Food that climbs a stirring paddle's shaft would reach the shaft seal of a cooking robot's gear housing. Design a guard for the gap between them, 20,000 a year. Heights are from the top of the paddle's hub. The hub is 16 mm across and carries a gate mark 2 mm across, 6 mm from the axis, which may stand slightly proud. The housing's flat underside is 17 mm above, 33 mm across, with a seal recess of 16 mm in its middle. An 8 mm shaft joins the two and turns at about 33 rpm against the housing. The guard goes over the shaft before the housing does, and nothing else holds it. It carries no load but the push of hot, oily, salty food, and must not clamp the paddle against the housing.

The seal's recess is 16 mm across, so the guard has to be wider than that at the top and no wider than the hub at the bottom. This gives a cone: 15.6 mm across below and 22 mm above. Food that rises along it is led outward, away from the shaft.

It is a loose ring with a bore of 8.2 mm, kept in place by hub and housing. It is 16.3 mm high in a space of 17 mm, so 0.7 mm of play remains and it can't clamp the paddle.

The inside is open toward the seal, which leaves walls of about 2.2 mm that mould without sinks. A floor of 2.8 mm rides on the shaft. Its underside has a recess 14.2 mm across and 0.6 mm deep over the gate's mark, so the ring sits on its outer edge and doesn't rock.

Glass-filled PPS stands the hot oil and the salt.

The part in CadQuery (millimetres):

```python
"""Paddle cone. z points up; the top of the paddle's hub is at z = -61, and the ring is drawn 0.2 above it."""

import cadquery as cq

DRAFT = 1
GATE_ROOM = 0.8  # over a gate's vestige
SHAFT_D = 8
SNOUT_Z = -44

PADDLE_SEAT = -61
CONE_SEAT = -58
CONE_R = 11
CONE_TOP = SNOUT_Z - 0.5
PADDLE_GATE_R, PADDLE_GATE_D = 6, 2  # on top of the hub

cone = (
    cq.Workplane("XZ")
    .polyline([(8.8, CONE_TOP), (CONE_R, CONE_TOP), (7.8, PADDLE_SEAT + 0.2), (0, PADDLE_SEAT + 0.2), (0, CONE_SEAT), (6.2, CONE_SEAT)])
    .close()
    .revolve(360, (0, 0, 0), (0, 1, 0))
)

seat = cq.Workplane("XY", origin=(0, 0, PADDLE_SEAT))
shaft = seat.circle((SHAFT_D + 0.2) / 2).extrude(CONE_SEAT - PADDLE_SEAT)
recess = seat.circle(PADDLE_GATE_R + (PADDLE_GATE_D + 0.2) / 2).extrude(GATE_ROOM, taper=DRAFT)  # a recess over the paddle's gate

result = cone.cut(shaft).cut(recess)
```
